Design the fork that carries a micro servo at fourteen joints of a small humanoid; 28,000 a year.

Datum: the joint's axis and the servo's mid-height. The servo is 16 mm high and its nose turns within a 4.7 mm radius. Its drive horn ends 9.75 mm above the middle, with two pegs, 1.86 mm at the root and 0.8 mm high, 3 mm either side of the axis, and an M1.6 screw in the centre. The opposite side turns on a 5.6 mm journal. The servo must slide in sideways with its horn on.

The fork's back must mount on three things: a servo's tail (M1.6 threads 6 mm apart, with a 1 mm plate between), a second fork turned by 90 degrees, and a 15 mm disc with M1.6 threads at ±5.8 mm and a plain 1.8 mm hole in the centre, through which a screw reaches the M1.6 thread in a servo's shaft. It must sit square on each; plate and disc can be drilled to suit.

The legs stand 26 mm apart and their 1.3 mm screw heads face each other, so stay within 11.5 mm of the middle on the horn's side. Stall torque is 0.12 N m.

Numbers like these pay for a progressive die, so it is a bent U of 1 mm 5052-H32. Glass-filled nylon of equal stiffness would need cheeks about 2.3 mm thick and would reach 12 mm from the middle, past the limit.

The cheeks are 19.5 mm apart. Servo, horn and pegs measure 18.55 mm, so they slide in with 0.95 mm to spare. The pegs wedge in 1.8 mm holes and leave no backlash; at stall each takes 20 N.

The back lies 7.5 mm from the axis. Inside it, 1.3 mm screw heads reach to 5.2 mm, clear of the nose's 4.7 mm.

One hole pattern serves all three mountings. Two holes have drawn collars, so that the thread is 1.6 mm long in 1 mm sheet. Four half-sheared pips stand 10.05 mm apart inside and flank the 10 mm width of a crossed yoke, which sets it square. On the plate and the disc they enter holes.

The part in OpenSCAD (millimetres):

```openscad
// Yoke. Carries a servo between its horn (+z) and the journal opposite. Its back takes a disc, a servo's tail or a second yoke, crossed.

$fn = 96;
eps = 0.01;

THREAD = 1.6;
PITCH = 0.35;
CLEAR = 1.8;
PIP_H = 0.5;
PIP_PLAY = 0.05;
SHEAR_D = 0.9;
SHEAR_Y = 2.5;
SHEET = 1;
BEND_R = 1;
PATTERN = 3;
YOKE_W = 10;       // width
YOKE_HALF = 9.75;  // half the gap
REACH = 7.5;       // axis to back
WIDE_PATTERN = 5.8;  // two holes in the yoke's back, close to the cheeks, for the 15 mm disc
IDLER_HOLE = 5.8;
COLLAR_D = THREAD - PITCH + SHEET;  // drawn, so that a thread is one diameter long
COLLAR_H = 0.6;
YOKE_PIPS = [for (j = [1, -1], k = [1, -1])
    [j * SHEAR_Y, k * (YOKE_W + SHEAR_D + PIP_PLAY) / 2]];  // they flank a crossed yoke
DISC_TAPS = [[0, WIDE_PATTERN], [0, -WIDE_PATTERN]];

module rounded_rectangle(size, r) {
    offset(r = r)
        square([size[0] - 2 * r, size[1] - 2 * r], center = true);
}

// The section of a bent U: its back's outside at x = back, legs that run leg along toward, half its inner gap.
module channel(back, leg, half, toward, sheet = SHEET, radius = BEND_R) {
    intersection() {
        translate([back + toward * leg, 0])
            difference() {
                rounded_rectangle([2 * leg, 2 * (half + sheet)], radius + sheet);
                rounded_rectangle([2 * (leg - sheet), 2 * half], radius);
            }
        translate([back + toward * leg / 2, 0])
            square([leg, 4 * half], center = true);
    }
}

// Discs of diameter d at points [y, z], from x on, h thick.
module along_x(x, h, d, points) {
    translate([x, 0, 0])
        rotate([90, 0, 90])
            for (p = points)
                translate(p)
                    cylinder(d = d, h = h);
}

module bent_sheet() {
    intersection() {
        rotate([90, 0, 0])
            linear_extrude(YOKE_W, center = true)
                channel(REACH, REACH + YOKE_W / 2, YOKE_HALF, -1);
        linear_extrude(4 * YOKE_HALF, center = true) {
            circle(d = YOKE_W);
            translate([0, -YOKE_W])
                square([2 * REACH, 2 * YOKE_W]);
        }
    }
}

difference() {
    union() {
        bent_sheet();
        along_x(REACH - SHEET - COLLAR_H, COLLAR_H + eps, COLLAR_D, [[PATTERN, 0], [-PATTERN, 0]]);
        along_x(REACH - eps, PIP_H + eps, SHEAR_D, YOKE_PIPS);
    }

    // horn
    for (y = [0, PATTERN, -PATTERN])
        translate([0, y, 0])
            cylinder(d = CLEAR, h = 2 * YOKE_HALF);

    // journal
    translate([0, 0, -2 * YOKE_HALF])
        cylinder(d = IDLER_HOLE, h = 2 * YOKE_HALF);

    // back
    along_x(0, 2 * REACH, CLEAR, concat([[0, 0], [0, PATTERN], [0, -PATTERN]], DISC_TAPS));
    along_x(0, 2 * REACH, THREAD, [[PATTERN, 0], [-PATTERN, 0]]);
    along_x(REACH - SHEET - eps, PIP_H + eps, SHEAR_D, YOKE_PIPS);
}
```
